This body-side half of a toy robot's left pod carries the drive.

Datum: x outward from the pod's seam, y rearward, z up from the floor (mm).

- Body seats: x -19.1, at (y, z) = (-19.5, 23), (4.5, 34.5), (15.5, 32), (15.5, 22). Two motor leads cross at (-11.5, 27.5).
- Motor: 20.1 across, 15.1 over flats, 25 long, 6.1 end bosses. Its axis lies at x -6, sloping 22 degrees down forward; its face is 12 from the crown pin.
- Pins from x -13.5: crown (9, 28.7) and middle (11.2, 20), both 1.5 thick; axle (7, 12), 2 thick.
- Gears: crown 16 across, x -9 to 1.1; middle 14.6 across, x -1.2 to 3.6; axle gear 14.6 across, from x 1.
- Idler pins, 2 x 24: (-30.5, 4.7), (30, 6.2). The idlers are 9.4 across and 6 wide, centred on the seam.
- Gear cover seats at x 4.2, with screws at (-7.5, 8), (25.3, 20.5). All screws are 2.2 x 6.5 tapping screws.
- Outer half: arcs of 11.2 at (-33.5, 13.2), 11.8 at (34.2, 13.8), 14 at (7.5, 29.3). Its posts end at x 4 on the first two centres. Its tyre slot, y -4 to 18, is open at the seam; the tyre starts at x 6. A flanged top strip, 20.6 wide, and toe cap, 16.6 wide, straddle the seam.
- Load: 26 N upward at x 9.
- 200,000 a year.

One piece should locate motor and pins, because gear mesh depends on their distances. I mould it in ABS with 1.8 mm walls, so that one tool sets them all.

Two slotted walls take the motor's end bosses and two saddles its can, all open outward, so the motor drops in. The gear pins push into 1.48 mm holes. The axle has 2.05 mm at its foot, drafted to 2.25 mm at the mouth, since it only has to lie still and the outer half steadies its other end. A 1.1 mm wall rings the gears, and two posts take the cover's screws.

The 26 N acts 28 mm from the body seats, making 0.73 N m. The seats form two rows about 10.75 mm apart, which would be 34 N a post if all shared alike. The rows are staggered along y, though, so the post at (15.5, 22) is pulled hardest, with 49 N. Each is a 4.4 mm post with a 1.8 mm pilot, which leaves 12.7 mm² of ABS: 3.9 MPa, against a strength of about 40. An 8 mm tube with a 5.4 mm bore passes the leads.

Screws for the outer half enter through wells on the body side, where they show least. A 1.2 mm lip aligns the seam, which is notched for strip and toe cap.

The model, in build123d:

```python
"""Pod inner left."""

import math
from functools import cache
from build123d import *

WALL = 1.8
RIB = 1.1
CORE_DRAFT = 0.5  # ribs, posts and wells
PLAY, PRESS = 0.1, 0.04
RUN = 0.15  # end gap between the crown gear and its post
LAP_H = 1.2  # half lap in the seams
PILOT_D, CLEAR_D, POST_D = 1.8, 2.5, 4.4
WELL_D, WELL_WALL, WELL_FLOOR = 4.9, 1.2, 1.4
POD_X = 41.7
HUB_Y, HUB_Z, NOSE_R = 33.5, 13.2, 11.2
APEX = (7.5, 29.3, 14)
TAIL = (34.2, 13.8, 11.8)
POD = [(-HUB_Y, HUB_Z, NOSE_R), TAIL, APEX]
HUBS = [POD[0][:2], TAIL[:2]]
TREAD_X, PANEL_X, FRAME_X, HUB_X = 14.1, 15.8, 16.6, 17.7
POD_ROOM_X = PANEL_X - WALL
HUB_D, HUB_BEVEL = 12.4, 1.2
HUB_SLOT_W, HUB_SLOT_DEPTH, HUB_SLANT = 1.7, 0.6, 47
TREAD_EDGE, FRAME_FOOT, FRAME_TOP = 1.1, (1.5, 5.2), (2.7, 3.7)  # the frame's outer and inner edge, in from the tread
FRAME_TAB = [(13.5, 3.4), (16, 5.3), (32.5, 5.3), (35, 3.4)]  # along the front slope, and in from it
POD_JOINT_X = 4  # where the shells' screw wells meet their posts
STRIP_W = 20.6
STRIP_Y = 37.4
STRIP_Z = (19, 46)
STRIP_R = 2.2
STRIP_FLANGE = (2.1, 3.2)  # depth under the tread
TOE_W = 16.6
TOE_H = 17.2
TOE_R = 2.4
TOE_TILT = 18
TOE_FLANGE = (8.2, 9.15)
PEG_D, PEG_X, STRIP_PEGS, TOE_PEGS = 3, 8.5, (4, 6), (-30, 30)  # pegs behind strip and toe cap
HIP_SCREWS = [(-19.5, 23), (4.5, 34.5), (15.5, 32), (15.5, 22)]
HIP_TUBE, HIP_TUBE_D, HIP_BORE = (-11.5, 27.5), 8, 5.4  # way for the motor's leads
HIP_X = 22.6  # where the hip posts bear on the body; like POD_X, from the robot's middle
MODULE = 0.5
PINION_Z = 8
WHEEL_Z = 28
CENTRES = MODULE * (PINION_Z + WHEEL_Z) / 2
TYRE_D = 24
TYRE_W = 6
TYRE_X = 6
AXLE, CROWN = (7, TYRE_D / 2), (9, 28.7)
AXLE_D = 2
GEAR_PIN_D = 1.5
PIN_FOOT_X = -13.5
PIN_BOSS_D = 4
MIDDLE_BOSS_X, AXLE_BOSS_X, WHEEL_SLOT = -4.5, -2, 22
CROWN_X = (-9, -2.7, -1.6, 1.1)  # hub's end, tooth roots, back, pinion's end
MIDDLE_X = (-1.2, 0.7, 3.6)
AXLE_GEAR_X = (1, 3.5)
LID_X, LID_T = 4.2, 1.4
LID_SCREWS = [(-7.5, 8), (25.3, 20.5)]
MOTOR_X, MOTOR_TILT, MOTOR_GAP = -6, 22, 12  # the gap runs from the crown's axis to the can
SADDLES = (3, 13.5)
IDLER_D, IDLER_W, IDLER_PIN_L = 9.4, 6, 24
IDLER_LIFT = 1.5  # the rear pair stands higher, so the tyres still bear with the front pair on an edge of 2.4
IDLERS = [(-30.5, IDLER_D / 2), (30, IDLER_D / 2 + IDLER_LIFT)]
MOTOR_D = 20.1
MOTOR_FLATS = 15.1
MOTOR_L = 25
MOTOR_BOSS_D = 6.1


def sin(angle):
    return math.sin(math.radians(angle))


def cos(angle):
    return math.cos(math.radians(angle))


def tan(angle):
    return math.tan(math.radians(angle))


def polar(centre, radius, angle):
    return centre[0] + radius * cos(angle), centre[1] + radius * sin(angle)


def bearing(a, b):
    return math.degrees(math.atan2(b[1] - a[1], b[0] - a[0]))


def level(axis, height):
    """The sketch plane across an axis. Its coordinates are (y, z) for X, (x, z) for Y and (x, y) for Z."""
    return {"X": Plane.YZ.offset(height), "Y": Plane.XZ.offset(-height), "Z": Plane.XY.offset(height)}[axis]


def outline(circles, inset=0.0):
    """Arcs and tangents round (u, v, radius) circles, anticlockwise. A negative radius is a hollow corner."""
    rings = [(Vector(u, v), r - inset) for u, v, r in circles]
    runs = []
    for (a, ra), (b, rb) in zip(rings, rings[1:] + rings[:1]):
        out = (b - a).normalized().rotate(Axis.Z, -math.degrees(math.acos((ra - rb) / (b - a).length)))
        runs.append((a + out * ra, b + out * rb, out.rotate(Axis.Z, 90)))
    edges = []
    for (_, start, way), (end, onward, _) in zip(runs[-1:] + runs, runs):
        edges += [Edge.make_tangent_arc(start, way, end), Edge.make_line(end, onward)]
    return Wire(edges)


def oblong(u0, u1, v0, v1, r=0.3):
    return [(u0 + r, v0 + r, r), (u1 - r, v0 + r, r), (u1 - r, v1 - r, r), (u0 + r, v1 - r, r)]


def slot(a, b, width):
    return [(*a, width / 2), (*b, width / 2)]


def barrel(width, v0, v1, r):
    """An oblong whose ends bulge by a degree, for a window that lies across a seam."""
    a, b, c, d = oblong(-width / 2, width / 2, v0, v1, r)
    bulge = (width / 2 - r) * tan(1)
    return [a, (0, v0 + 2 * r - bulge, 2 * r), b, c, (0, v1 - 2 * r + bulge, 2 * r), d]


def grown(circles, by):
    return [(u, v, r + by) for u, v, r in circles]


def tapered(axis, circles, *rows):
    """The outline lofted through (height, inset) rows."""
    return Solid.make_loft([level(axis, height) * outline(circles, inset) for height, inset in rows], ruled=True)


def drafted(axis, circles, tip, root, angle=CORE_DRAFT):
    """A rib or a pocket: true to its outline at the tip, wider at the root."""
    return tapered(axis, circles, (tip, 0), (root, -abs(tip - root) * tan(angle)))


def block(x0, x1, y0, y1, z0, z1):
    return Solid.make_box(abs(x1 - x0), abs(y1 - y0), abs(z1 - z0), Plane((min(x0, x1), min(y0, y1), min(z0, z1))))


def turned(axis, at, *rows):
    """A body of revolution through (height, diameter) rows."""
    way = -1 if axis == "Y" else 1
    corners = [(0, 0, way * rows[0][0]), *[(d / 2, 0, way * height) for height, d in rows], (0, 0, way * rows[-1][0])]
    return level(axis, 0).location * Location(at) * Solid.revolve(Face(Wire.make_polygon(corners)), 360, Axis.Z)


def pin(axis, at, d, start, end):
    return turned(axis, at, (start, d), (end, d))


def post(axis, at, tip, root, d=POST_D, angle=CORE_DRAFT):
    return turned(axis, at, (tip, d), (root, d + 2 * abs(tip - root) * tan(angle)))


def bore(axis, at, mouth, floor, d, taper=0.0):
    """A cored hole with a lead-in."""
    way = math.copysign(1, floor - mouth)
    return turned(axis, at, (mouth - way * 0.05, d + 0.7), (mouth + way * 0.3, d), (floor, d - taper))


def pilot(axis, at, mouth, floor):
    """The hole for a tapping screw."""
    return bore(axis, at, mouth, floor, PILOT_D, 2 * abs(floor - mouth) * tan(CORE_DRAFT))


def bush(axis, at, mouth, floor, d):
    """The seat of a pin or axle, true to size at its floor."""
    taper = 2 * abs(floor - mouth) * tan(CORE_DRAFT)
    return bore(axis, at, mouth, floor, d + taper, taper)


def well_tube(axis, at, end, mouth):
    """The tube of a screw well. Its end bears on the post of the other piece."""
    return post(axis, at, end, mouth, WELL_D + 2 * WELL_WALL)


def well(axis, at, end, mouth):
    way = math.copysign(1, mouth - end)
    seat = end + way * WELL_FLOOR
    return turned(axis, at, (end - way * 0.1, CLEAR_D), (seat, CLEAR_D), (seat, WELL_D), (mouth, WELL_D + 2 * abs(mouth - seat) * tan(CORE_DRAFT)))


def within(skin, *features):
    """Ribs and posts, trimmed where they run into a wall."""
    return [solid for feature in features for solid in (feature & skin).solids()]


def facing(origin, z_dir, x_dir=None):
    return Plane(origin=origin, x_dir=x_dir, z_dir=z_dir).location


FRONT_SLOPE = bearing(POD[0], APEX) + math.degrees(math.asin((APEX[2] - NOSE_R) / math.dist(POD[0][:2], APEX[:2])))
REAR_SLOPE = 180 - bearing(TAIL, APEX) + math.degrees(math.asin((APEX[2] - TAIL[2]) / math.dist(TAIL[:2], APEX[:2])))
MIDDLE = polar(AXLE, CENTRES, bearing(AXLE, CROWN) - math.degrees(math.acos(math.dist(AXLE, CROWN) / 2 / CENTRES)))
TOE = facing((0, -HUB_Y, HUB_Z), (0, -cos(TOE_TILT), -sin(TOE_TILT)), (1, 0, 0))
POD_FLOOR = HUB_Z - NOSE_R


def on_front_slope(along, depth):
    return polar(polar(HUBS[0], NOSE_R - depth, 90 + FRONT_SLOPE), along, FRONT_SLOPE)


def on_rear_slope(along, depth):
    return polar(polar(TAIL, TAIL[2] - depth, 90 - REAR_SLOPE), along, 180 - REAR_SLOPE)


def by_motor(back, up):
    """A place so far forward of the crown's axis, down along the motor, and so far above the motor's axis."""
    return polar(polar(CROWN, back, 180 + MOTOR_TILT), up, 90 + MOTOR_TILT)


def motor_place(side=1, x=0.0):
    return facing((side * (x + MOTOR_X), *by_motor(MOTOR_GAP, 0)), (0, cos(MOTOR_TILT), sin(MOTOR_TILT)), (0, -sin(MOTOR_TILT), cos(MOTOR_TILT)))


def pod_room(way, wall=WALL):
    lean = TREAD_X * tan(1)
    return tapered("X", POD, (-way * 2, wall - 2 * tan(1)), (way * (TREAD_X - wall + 0.3), wall + lean), (way * (PANEL_X - wall), wall + lean + 1.5))


def pod_skin(way):
    """Tread, raised frame, sunk panel and two mock hubs, slotted like screw heads."""
    with BuildPart() as skin:
        add(drafted("X", grown(POD, -TREAD_X * tan(1)), way * TREAD_X, 0, 1))
        fillet(skin.faces().sort_by(Axis.X)[-1 if way > 0 else 0].edges(), TREAD_EDGE)
        add(tapered("X", POD, (way * (TREAD_X - 0.3), FRAME_FOOT[0]), (way * (FRAME_X - 0.4), FRAME_TOP[0] - 0.5), (way * FRAME_X, FRAME_TOP[0])))
        add(tapered("X", POD, (way * PANEL_X, FRAME_FOOT[1]), (way * (FRAME_X + 0.1), FRAME_TOP[1])), mode=Mode.SUBTRACT)
        tab = [(*on_front_slope(along, depth), 0.4) for along, depth in FRAME_TAB]
        add(tapered("X", tab, (way * (PANEL_X - 0.1), -0.9), (way * FRAME_X, 0)))
        for hub, slant in zip(HUBS, (-HUB_SLANT, HUB_SLANT)):
            add(turned("X", hub, (way * (PANEL_X - 0.1), HUB_D), (way * (HUB_X - HUB_BEVEL), HUB_D - 0.2), (way * HUB_X, HUB_D - 0.2 - 2 * HUB_BEVEL)))
            groove = slot(polar(hub, -HUB_D / 2, slant), polar(hub, HUB_D / 2, slant), HUB_SLOT_W)
            add(drafted("X", groove, way * (HUB_X - HUB_SLOT_DEPTH), way * (HUB_X + 0.1), 15), mode=Mode.SUBTRACT)
    return skin.part


def strip_plan():
    return barrel(STRIP_W, -STRIP_Y, STRIP_Y, STRIP_R)


def toe_plan():
    return barrel(TOE_W, -TOE_H / 2, TOE_H / 2, TOE_R)


def pod_openings(way):
    """Notches in the seam for strip, toe cap and wheels."""
    cuts = [tapered("Z", grown(strip_plan(), PLAY), (STRIP_Z[0], 0), (STRIP_Z[1], 0)), TOE * tapered("Z", grown(toe_plan(), PLAY), (3.5, 0), (13, 0))]
    for (y, _), ahead in zip(IDLERS, (3, 0.3)):  # the front one runs into the toe cap's
        cuts.append(drafted("X", oblong(y - IDLER_D / 2 - ahead, y + IDLER_D / 2 + 0.3, -1, 6), way * (IDLER_W / 2 + 0.2), -way * 2, 1))
    if way > 0:
        cuts.append(drafted("X", oblong(AXLE[0] - WHEEL_SLOT / 2, AXLE[0] + WHEEL_SLOT / 2, -1, 4.6), TYRE_X + TYRE_W + 0.4, -2, 1))
    return cuts


def pod_fittings(way):
    """What both shells have: pegs behind strip and toe cap, and the idlers' bosses."""
    root, depth = way * (POD_ROOM_X + 0.5), STRIP_FLANGE[1] + PLAY + PEG_D / 2
    pegs = [on_front_slope(STRIP_PEGS[0], depth), (APEX[0], APEX[1] + APEX[2] - depth), on_rear_slope(STRIP_PEGS[1], depth)]
    pegs += [polar(HUBS[0], TOE_FLANGE[0] - PLAY - PEG_D / 2, 180 + TOE_TILT + a) for a in TOE_PEGS]
    parts = [post("X", at, way * PEG_X, root, PEG_D) for at in pegs]
    parts += [drafted("X", slot((y, z), (y, POD_FLOOR), PIN_BOSS_D), way * (IDLER_W / 2 + 0.2), root) for y, z in IDLERS]
    return within(pod_room(way, 0.6), *parts)


def idler_bores(way):
    return [bush("X", at, way * (IDLER_W / 2 + 0.2), way * (IDLER_PIN_L / 2 + 0.2), AXLE_D + 0.05) for at in IDLERS]


def motor_cradle():
    """Two slotted walls take the motor's bearings, and two saddles its can."""
    root, top = -POD_ROOM_X - 0.5, MOTOR_X + MOTOR_FLATS / 2
    front, rear = MOTOR_GAP - RIB / 2 - 0.15, MOTOR_GAP + MOTOR_L + RIB / 2 + 0.15
    with BuildPart() as cradle:
        for back, up in ((MOTOR_GAP + SADDLES[0], 9.9), (MOTOR_GAP + SADDLES[1], 5)):  # the leads pass above the second
            add(drafted("X", slot(by_motor(back, -9.9), by_motor(back, up), RIB), MOTOR_X - 3.5, root))
        can = motor_place() * pin("Z", (0, 0), MOTOR_D + PLAY, 0, -MOTOR_L)
        add(can & block(MOTOR_X - MOTOR_FLATS / 2, 20, -60, 60, 0, 60), mode=Mode.SUBTRACT)
        add(drafted("X", slot(by_motor(front, -6.4), by_motor(front, 6.9), RIB), top, root))
        add(drafted("X", slot(by_motor(rear, -5), by_motor(rear, 5), RIB), MOTOR_X + 1.5, root))
        seat = MOTOR_BOSS_D / 2 + PLAY / 2
        for start, end in ((-MOTOR_L - 2, -MOTOR_L), (0, 2.5)):
            add(motor_place() * tapered("Z", [(0, 0, seat), (0, 14, seat + 0.25)], (start, 0), (end, 0)), mode=Mode.SUBTRACT)
    return cradle.part


def gear_chamber():
    """The wall round the gears, open toward the motor."""
    room = [(1, 0, 3), (12.5, 0, 3), (*MIDDLE, 8.1), (*CROWN, 8.6), (*by_motor(MOTOR_GAP - 2.3, 6.4), 1)]
    root = -POD_ROOM_X - 0.5
    with BuildPart() as chamber:
        add(drafted("X", grown(room, RIB), LID_X, root))
        add(drafted("X", grown(room, -(LID_X - root) * tan(CORE_DRAFT)), root, LID_X), mode=Mode.SUBTRACT)
        gap = [(*by_motor(back, up), 0.3) for back, up in ((7, 6), (25, 6), (25, -10.2), (7, -10.2))]
        add(drafted("X", gap, root, LID_X), mode=Mode.SUBTRACT)
        add(block(-20, 20, -20, 30, -10, POD_FLOOR + WALL / 2 + 0.3), mode=Mode.SUBTRACT)
    return chamber.part


def pod_wells():
    return [well("X", hub, POD_JOINT_X, -HUB_X - 1) for hub in HUBS]


@cache
def make_pod_inner_left():
    root, hip = -POD_ROOM_X - 0.5, HIP_X - POD_X
    with BuildPart() as shell:
        add(pod_skin(-1))
        add(tapered("X", POD, (-0.5, WALL / 2 + 0.05), (LAP_H, WALL / 2 + PLAY)) - pod_room(-1))  # lip
        add(pod_room(-1), mode=Mode.SUBTRACT)
        add(pod_openings(-1), mode=Mode.SUBTRACT)
        add(tapered("X", oblong(AXLE[0] - WHEEL_SLOT / 2 + PLAY, AXLE[0] + WHEEL_SLOT / 2 - PLAY, POD_FLOOR + 0.05, POD_FLOOR + WALL), (-0.5, 0), (LID_X + LID_T, 0.06)))  # floor under the gears
        add(pod_fittings(-1))
        add(idler_bores(-1), mode=Mode.SUBTRACT)
        add([well_tube("X", hub, POD_JOINT_X, root) for hub in HUBS])
        add(pod_wells(), mode=Mode.SUBTRACT)
        # hip
        add([post("X", at, hip, -PANEL_X + 0.3) for at in HIP_SCREWS])
        add(post("X", HIP_TUBE, hip, -PANEL_X + 0.3, HIP_TUBE_D))
        add([pilot("X", at, hip, -POD_ROOM_X + 0.1) for at in HIP_SCREWS], mode=Mode.SUBTRACT)
        add(post("X", HIP_TUBE, hip - 0.1, -POD_ROOM_X + 0.1, HIP_BORE), mode=Mode.SUBTRACT)
        # gear case
        add(gear_chamber())
        add(motor_cradle())
        for at in LID_SCREWS:
            add(post("X", at, LID_X, root))
            add(pilot("X", at, LID_X, -POD_ROOM_X), mode=Mode.SUBTRACT)
        for at, tip, thrust, away in ((CROWN, CROWN_X[0] - RUN, None, 0), (MIDDLE, MIDDLE_BOSS_X, MIDDLE_X[0] - PLAY, -15), (AXLE, AXLE_BOSS_X, AXLE_GEAR_X[0] - PLAY, 225)):
            add(post("X", at, tip, root, PIN_BOSS_D))
            if thrust:
                add(drafted("X", slot(polar(at, 2, away), polar(at, 3.4, away), RIB), thrust, root))
            if at == AXLE:
                add(bush("X", at, tip, PIN_FOOT_X, AXLE_D + 0.05), mode=Mode.SUBTRACT)
            else:
                add(bore("X", at, tip, PIN_FOOT_X, GEAR_PIN_D - PRESS / 2), mode=Mode.SUBTRACT)
    return shell.part


result = make_pod_inner_left()
```
